We need a seal round the cable of an outdoor plug, good for 1 m of water and for any round cable from 10 to 17 mm. Electricians fit it on site with no spare parts to choose from.

It sits in a neck of 30.4 mm bore, against a shoulder with a 21 mm hole. Measured back from that shoulder, the neck ends at 11.4 mm. A stiff washer, 30 mm outside with a 19 mm bore and a 2.5 mm thick web, presses on the seal from 9 mm behind the shoulder. A nut can drive it forward by 2.6 mm. The washer does not turn.

With the nut off, seal and washer must stay together in the neck, so that nothing drops out or gets trapped. Quantity: 200,000 a year.

One soft piece has to cover 7 mm of cable sizes, so it is compression moulded in EPDM of 40 Shore A and made adaptable. The bore is 11 mm. Round it, an inner ring hangs on a web 1 mm thick; torn out for thick cable, it leaves a 16 mm bore.

The body is 9 mm long and 30.8 mm across, a light press in the 30.4 mm neck. Rubber keeps its volume, so shortening it closes the bore. On a 10 mm cable, filling the gaps takes under 1 mm of the 2.6 mm travel, and the rest builds pressure on the jacket.

A collar 2 mm long and 19.4 mm across projects from the rear face. The washer's 19 mm bore is pushed onto it, so the pair stays together, and the press fit in the neck holds both while the nut is off.

The model, in CadQuery:

```python
"""Grommet. The body's rear face, where the washer presses, lies at z = 0, and the neck's shoulder at z = 9."""

import cadquery as cq

PLAY = 0.2
EDGE_R = 0.6
SEAT_R = 15.2
GROMMET_T, GROMMET_BORE, TEAR_RING_D, GROMMET_COLLAR_L = 9, 11, 14, 2
WASHER_BORE_R = 9.5


grommet = (
    cq.Workplane("XY")
    .circle(SEAT_R + PLAY)
    .circle(GROMMET_BORE / 2)
    .extrude(GROMMET_T)
    .faces("<Z").edges(cq.selectors.RadiusNthSelector(0)).fillet(EDGE_R)
    .faces(">Z").edges(cq.selectors.RadiusNthSelector(-1)).fillet(EDGE_R)
)

# The washer is pushed onto this collar, which keeps it in the neck while the nut is off
collar = (
    cq.Workplane("XY")
    .circle(WASHER_BORE_R + PLAY)
    .circle(TEAR_RING_D / 2 + 1)
    .extrude(-GROMMET_COLLAR_L)
)
grommet = grommet.union(collar)

# The inner ring hangs on a web and is torn out for thick cable
groove = (
    cq.Workplane("XY")
    .circle(TEAR_RING_D / 2 + 1)
    .circle(TEAR_RING_D / 2)
    .extrude(GROMMET_T / 2 - 0.5)
)
grommet = grommet.cut(groove).cut(groove.translate((0, 0, GROMMET_T / 2 + 0.5)))

result = grommet
```
